A powered rehabilitation glove moves each finger by a strip along its back. This part holds the finger to that strip.

- Datum: the sleeve's lower edge, on the strip's inner face.
- The strip is 25 mm wide. Its inner face runs flat toward a corner at 60 mm, from which it leans 55 degrees over the fingertip; the corner is rounded with an inner radius of 7 mm. The sleeve is joined to the strip's edges and closes against its leaning end.
- Fingers are up to 18 mm wide and slide lengthwise as they bend.
- The finger bends 90 degrees at a joint 14 mm from the datum, and 50 degrees at a second one 39 to 43 mm from it.
- When the glove opens the hand, the finger pulls on the sleeve with up to about 33 N.
- Worn against the skin, at home.
- The sewing machines reach only open, flat work.
- 90,000 a year.

The sleeve is cut flat from 2 mm fabric and only then laid round the finger, so one stroke of the die makes the outline and the opening, and the long edges stay open for the overcast seam.

The blank is 54 mm wide: a half round of 10.5 mm inner radius takes 36 mm, and a straight wall of 9 mm follows on each side. That gives 21 mm of width inside and 19.5 mm of depth, so an 18 mm finger can slide.

The sides are 60 mm long and the middle 73.5 mm. This difference follows the strip's end, which leans at 55 degrees, so the two edges meet all round the fingertip. The blank's outer corners have the same 7 mm radius as the strip's turn.

On the palm side, 14 mm from the lower edge, is an oval of 14 x 8 mm, the long way across the finger. It lies at the joint that bends 90 degrees and leaves less cloth to fold there.

The model, in build123d:

```python
"""Finger sleeve, drawn as it lies round the finger.

Y = 0 is its lower edge, and Y runs toward the fingertip. The strip's inner face lies at X = -9, the palm side toward +X, and the finger's middle at Z = 12.5.
"""

import math
from build123d import *

CLOTH = 2
SEAM_BEFORE = 14  # from the sleeve's lower edge to the joint that bends 90 degrees
STRIP_WIDE = 25
THUMB_WIDE = 31
SLEEVES = {"Finger sleeve": (STRIP_WIDE, 73.5, 55, 7), "Little sleeve": (STRIP_WIDE, 65, 75, 5), "Thumb cap": (THUMB_WIDE, 53.5, 55, 8)}
SLEEVE_DEEP, OPENING = 21.5, (14, 8)


def spot(place, x=0, y=0, z=0):
    return (place * Pos(x, y, z)).position


def pattern(corners):
    """A flat outline with rounded corners."""
    face = Face(Wire.make_polygon([c[:2] for c in corners]))
    for x, y, radius in (c for c in corners if len(c) == 3):
        face = face.fillet_2d(radius, [face.vertices().sort_by_distance((x, y, 0))[0]])
    return face if face.normal_at().Z > 0 else -face


def oblong(x, y, wide, long, radius=0):
    return pattern([(x + i * wide / 2, y + j * long / 2, radius)[:3 if radius else 2] for i, j in ((-1, -1), (1, -1), (1, 1), (-1, 1))])


def allowance(bend, thick=CLOTH):
    return math.radians(abs(bend[3])) * (bend[4] + thick / 2)


def bend_line(bend):
    return Pos(*bend[:2]) * Rot(0, 0, bend[2])


def swung(bend, share=1, thick=CLOTH):
    """Where the cloth goes that lies that share of the way through a bend."""
    centre = Pos(0, 0, bend[4] + thick if bend[3] > 0 else -bend[4])
    return bend_line(bend) * centre * Rot(0, -bend[3] * share, 0) * centre.inverse() * Pos(-allowance(bend, thick) * share, 0, 0) * bend_line(bend).inverse()


def beyond(bends, thick=CLOTH):
    place = Location()
    for bend in bends:
        place *= swung(bend, 1, thick)
    return place


def on_cloth(bends, x, y, z=0):
    """Where a point of the flat pattern lies after the bends."""
    place = Location()
    for bend in bends:
        place *= swung(bend, min(max(spot(bend_line(bend).inverse(), x, y).X / allowance(bend), 0), 1))
    return spot(place, x, y, z)


def wrapped(face, *runs, thick=CLOTH):
    """Cloth cut to the face, and laid round each run of bends."""
    up, solids, base = Vector(0, 0, thick), [], face
    past = lambda bend, u: bend_line(bend) * oblong(u + 400, 0, 800, 800)
    for bends in runs:
        base = base.cut(past(bends[0], 0))
        for k, bend in enumerate(bends):
            long = allowance(bend, thick)
            ribs, count = [], 4 + int(long / 2.5)
            for share in (i / count for i in range(count + 1)):
                cut = bend_line(bend) * Edge.make_line((long * share, -400), (long * share, 400))
                ends = sorted((Vector(v) for e in face.intersect(cut) for v in e.vertices()), key=lambda p: (p - cut @ 0).length)
                ribs.append(beyond(bends[:k], thick) * swung(bend, share, thick) * Wire.make_polygon([ends[0], ends[-1], ends[-1] + up, ends[0] + up]))
            rest = face.cut(*(past(b, 0) for b in bends[k + 1:k + 2]), bend_line(bend) * oblong(long - 400, 0, 800, 800))
            solids += [Solid.make_loft(ribs), *(beyond(bends[:k + 1], thick) * Solid.extrude(f, up) for f in rest.faces())]
    return Solid.extrude(base.faces()[0], up).fuse(*solids, tol=1e-3)


def sleeve_edge(sleeve, height):
    """A sleeve's length at that height over its strip, whose rolled end it meets."""
    _, long, angle, _ = SLEEVES[sleeve]
    return long - (SLEEVE_DEEP - CLOTH - height) / math.tan(math.radians(angle))


def sleeve_bend(sleeve):
    return (0, 0, 0, 180, SLEEVES[sleeve][0] / 2 - CLOTH)


def sleeve_pattern(sleeve):
    """The flat blank: a straight wall on each side of the half round, and a crest that meets the strip's end."""
    wide, _, _, radius = SLEEVES[sleeve]
    bend, wall, side = sleeve_bend(sleeve), SLEEVE_DEEP - wide / 2, sleeve_edge(sleeve, 0)
    crest = [(allowance(bend) * k / 12, sleeve_edge(sleeve, wall + bend[4] * math.sin(k * math.pi / 12))) for k in range(12, -1, -1)]
    return [(allowance(bend) + wall, 0), (allowance(bend) + wall, side, radius), *crest, (-wall, side, radius), (-wall, 0)]


def sleeve_opening(sleeve):
    """The oval in the flat blank, at the finger's middle joint."""
    middle = allowance(sleeve_bend(sleeve)) / 2
    return [(middle + OPENING[0] / 2 * math.cos(turn), SEAM_BEFORE + OPENING[1] / 2 * math.sin(turn)) for turn in (k * math.pi / 16 for k in range(32))]


sleeve = "Finger sleeve"
opening = True

bend = sleeve_bend(sleeve)
with BuildPart() as part:
    add(wrapped(pattern(sleeve_pattern(sleeve)), [bend]))
    if opening:
        centre, rim = bend[4] + CLOTH, [on_cloth([bend], x, y) for x, y in sleeve_opening(sleeve)]
        ovals = [[(reach, p.Y, centre + (p.Z - centre) * reach / p.X) for p in rim] for reach in (bend[4] / 2, centre + 1)]
        add(Solid.make_loft([Wire([Edge.make_spline(oval, periodic=True, parameters=list(range(len(oval) + 1)))]) for oval in ovals], ruled=True), mode=Mode.SUBTRACT)

result = part.part
```
